A tube covers the motor carrier in a robot's neck, and turns with it and the head. From the top of the carrier's 72 mm flange: the carrier goes on up as a 60 mm sleeve, behind which M3 threads lie at front and back, 27.3 mm up under the sleeve's 3 mm wall; between them, at the same height, two screw heads and two dowels stand up to 2 mm out of the sleeve; the head's underside is 89.3 mm up; a split ornamental band of 76 mm bore, 16 mm high, has to sit from 69.3 mm. The face's shell ends 42 mm in front of the axis, so nothing may stand further out there. The tube bears only its own weight and a touch; 30 are needed a year.

This is a plain sleeve with a few details, printed in PA12 powder because 30 a year pay for no tool. It starts flush with the flange at 72 mm and widens to 80 mm below the band, 2 mm inside the face's edge.

There it steps in to 75.8 mm, so the band slips on and rests on the step. The wall is 2.5 mm at the foot and grows to 5 mm just below the step; behind the band it falls from 2.9 to 2.5 mm. At the top a 3 mm lip closes in to 60.5 mm and centres the tube on the carrier, with 0.5 mm left to the head.

Between foot and lip the tube stands clear of the carrier, so two 9 mm bosses bridge the gap at the screws. A print of this size may be 0.3 mm off, and with less play than that on the sleeve it could bind; so the lip and the pair of bosses each have 0.5 mm, of which at least 0.2 mm is left. The screws draw the bosses in onto the sleeve. Each M3 screw has 3.75 mm of plastic under its sunk head, and passes on through the carrier's wall into the thread behind. A fine upright groove with two small pockets marks one side.

The part in build123d (millimetres):

```python
"""Neck tube, drawn at its height in the robot: z = 0 is the floor, the top of the carrier's flange is z = 1578.7, and the front is -y."""

import math
from typing import NamedTuple
from build123d import *

NECK_Z = 1516
CLEARANCE = {2: 2.2, 2.2: 2.6, 2.5: 2.7, 2.9: 3.4, 3: 3.2, 3.5: 3.9, 4: 4.3, 5: 5.3, 6: 6.4, 8: 8.4}
COUNTERBORE = {2: 4.2, 2.2: 4.8, 2.5: 5, 2.9: 6.2, 3: 6.2, 4: 8, 5: 9.5, 6: 11}
SHIM = 0.1  # diamond-coated foil in the bolted faces that carry a joint's torque
BALL_BEARINGS = {6801: (12, 21, 5), 6802: (15, 24, 5), 6804: (20, 32, 7), 6805: (25, 37, 7)}
X, Y, Z = Vector(1, 0, 0), Vector(0, 1, 0), Vector(0, 0, 1)
HERE = Location()


def sin(degrees):
    return math.sin(math.radians(degrees))


def cos(degrees):
    return math.cos(math.radians(degrees))


def facing(origin, way):
    """A spot: a place whose z points along way. A screw's head lies on its +z side."""
    return Plane(origin, z_dir=way).location


def both(size):
    return (-size, size)


def radial(r, z, turns=(0, 90, 180, 270)):
    return [facing((r * cos(a), r * sin(a), z), (cos(a), sin(a), 0)) for a in turns]


def post(d, z0, z1, spot=HERE):
    return spot * Solid.make_cylinder(d / 2, abs(z1 - z0), Plane.XY.offset(min(z0, z1)))


def posts(spots, d, z0, z1):
    return [post(d, z0, z1, spot) for spot in spots]


def outline(corners, plane=Plane.XY):
    """A flat face through corners (u, v) or (u, v, radius)."""
    face = Face(Wire.make_polygon([(u, v, 0) for u, v, *_ in corners]))
    for u, v, *radius in corners:
        if radius and radius[0]:
            face = face.fillet_2d(radius[0], [min(face.vertices(), key=lambda p: math.hypot(p.X - u, p.Y - v))])
    return face.moved(plane.location)


def prism(corners, axis, span):
    """An outline drawn along "x" (corners are y, z), "y" (x, z) or "z" (x, y)."""
    plane, way = {"x": (Plane.YZ, X), "y": (Plane.XZ, Y), "z": (Plane.XY, Z)}[axis]
    return Solid.extrude(outline(corners, plane).translate(way * span[0]), way * (span[1] - span[0]))


def section(corners):
    """Half section of a turned piece through corners (diameter, z) or (diameter, z, chamfer)."""
    spots, points = [Vector(d / 2, 0, z) for d, z, *_ in corners], []
    for k, (_, _, *chamfered) in enumerate(corners):
        sides = (spots[k - 1], spots[(k + 1) % len(spots)])
        points += [spots[k] + (side - spots[k]).normalized() * chamfered[0] for side in sides] if chamfered else [spots[k]]
    return Face(Wire.make_polygon(points))


def cut(*tools):
    add(list(tools), mode=Mode.SUBTRACT)


def clear(spots, size, grip, sunk=0, series=CLEARANCE):
    """Clearance holes over the spots, through grip; above it a counterbore of depth sunk takes the head."""
    cut(*posts(spots, series[size], -0.5, grip + 0.5))
    if sunk:
        cut(*posts(spots, COUNTERBORE[size], grip, grip + sunk))


class Unit(NamedTuple):
    """One size of joint unit. The link on its hub begins at z = 0, its body lies toward +z, and its foot toward +y."""

    size: int
    barrel: float
    length: float
    ratio: int
    rated: float
    peak: float
    motor_torque: float
    cross_roller: tuple  # bore, outside, width
    roller_z: float
    hub_d: float
    hub_screws: tuple  # thread, count, circle, length, grip of the next link
    tube: tuple  # outside, bore
    pitch_d: float
    boss: tuple  # the flexspline's: diameter, length
    cup_room: float
    spline: tuple  # z of the circular spline's faces
    tie: tuple  # thread, count, circle, front length, rear length
    web: float
    stator: tuple  # outside, bore, stack, end winding
    rotor_bore: float
    bearing: int
    brake: tuple  # diameter, torque
    board: tuple  # diameter, hole, screw circle
    notch: tuple  # width, radius of its inner end
    foot: tuple  # height, width, thread, holes across, holes along
    side_screw: int
    dowel: tuple  # diameter, length, depth in the housing, turn
    grams: dict
    longer: float = 0  # than the usual unit of its size, whose gear and rear end it shares

    @property
    def name(self):
        return f"{self.size} long" if self.longer else f"{self.size}"

    @property
    def retainer(self):
        """Its thickness: the tie screws' heads stay 0.5 clear of the next link."""
        return self.roller_z - self.tie[0] - 0.5

    @property
    def notch_z(self):
        return (self.housing_end + self.cap_z) / 2

    @property
    def span(self):
        """Between the cheeks of a fork."""
        return self.length + 0.5

    @property
    def stack_z(self):
        return self.spline[1] + self.web + 0.5 + self.stator[3]

    @property
    def shield_z(self):
        return self.stack_z + self.stator[2] + self.stator[3] + 0.5

    @property
    def housing_end(self):
        return self.shield_z + SPIGOT

    @property
    def shield_end(self):
        return self.shield_z + BALL_BEARINGS[self.bearing][2]

    @property
    def cap_z(self):
        return self.shield_end + BRAKE_FLANGE

    @property
    def rear_d(self):
        """Shield, brake and cap pass freely through a carrier."""
        return self.barrel - 0.2

    @property
    def brake_pilot(self):
        return BALL_BEARINGS[self.bearing][1] + 3

    @property
    def cup_pilot(self):
        return self.tube[0] + 2

    @property
    def side_z(self):
        """The radial holes in the web."""
        return self.spline[1] + (self.web + SPLINE_PILOT) / 2

    @property
    def ring_z(self):
        return self.length - 10.5

    @property
    def board_z(self):
        return self.length - CAP_FLOOR - PAD

    @property
    def rear_seat(self):
        return self.housing_end + self.tie[4] - max(round(1.6 * self.tie[0]), 4)


SPIGOT = 1.5
SPLINE_PILOT = 1
BRAKE_FLANGE = 2
CAP_FLOOR = 3
PAD = 0.5
U17 = Unit(17, 54, 93.5, 120, 24, 54, 0.34, (25, 41, 8), 5, 31, (4, 4, 18.5, 25, 5), (10, 8), 43.2, (29, 9), 45, (32, 38.5), (2.5, 6, 49.5, 40, 25), 6,
           (45, 31, 14, 3.5), 22, 6802, (37, 0.4), (40, 11, 33), (4.5, 18.7), (31, 36, 4, 13, (45.5, 61.5)), 3, (4, 10, 5, 45),
           {"roller": (28, 22), "gear": (40, 25, 38), "motor": (85, 35), "brake": (75, 10), "shims": (0.3, 0.5)})


class Fork(NamedTuple):
    """Two cheeks on a bar. The hinge lies along x, the bar toward +z."""

    unit: Unit
    gap: float  # between the arms
    cheek_d: float
    arm: tuple  # width, thickness, reach
    screws: tuple  # thread, length, height, places across
    bar: tuple  # z of its faces
    bar_width: float
    name: str

    @property
    def thickness(self):
        return BALL_BEARINGS[self.unit.bearing][2] + 1

    @property
    def outside(self):
        return self.unit.span / 2 + self.thickness

    @property
    def bar_half(self):
        """The bar lies in a rebate of each arm, on a shim."""
        return self.gap / 2 + REBATE - SHIM

    @property
    def grip(self):
        return self.arm[1] - REBATE - HEAD_SUNK


ELBOW_FORK = Fork(U17, 57, 58, (28, 7, 47), (4, 12, 42.5, (-8, 8)), (38, 48), 32, "Elbow")
HEAD_SUNK = 2.5  # the screws in the arms
REBATE = 1.5
CARRIER_WALL = 3
NECK_FACE = NECK_Z + ELBOW_FORK.bar[1]
NECK_TUBE, NECK_BAND = ((36, 1579), (40, 1667.5)), (1648, 1664, 38, 41, 12)
NECK_SEAM, NECK_POCKETS = 112, (1590, 1636)  # turn; heights
NECK_PLAY = 0.5  # across the carrier's sleeve, at lip and bosses: a print may be 0.3 off


def neck_tube_spots():
    return radial(U17.barrel / 2 + CARRIER_WALL, NECK_FACE + U17.side_z, (90, 270))


(r0, z0), (r1, z1) = NECK_TUBE
bore, step, band = U17.barrel + 2 * CARRIER_WALL + NECK_PLAY, NECK_BAND[0], 2 * NECK_BAND[2] - 0.2
with BuildPart() as tube:
    revolve(section([(2 * r0 - 5, z0), (2 * r0, z0), (2 * r1, step), (band, step), (band, z1), (bore, z1), (bore, z1 - 3), (band - 5, z1 - 3)]), Axis.Z)
    add(posts(neck_tube_spots(), 9, NECK_PLAY / 2, 6))
    clear(neck_tube_spots(), 3, 4, 8)
    skin = lambda z: r0 + (r1 - r0) * (z - z0) / (step - z0)
    cut(Rot(0, 0, NECK_SEAM) * prism([(r0 - 0.6, z0), (r1, z0), (r1 + 1, step), (r1 - 0.6, step)], "y", both(0.4)))
    cut(*[post(5, -14, 14, Rot(0, 0, NECK_SEAM) * facing((skin(z) + 1.2, 0, z), Y)) for z in NECK_POCKETS])

result = tube.part
```
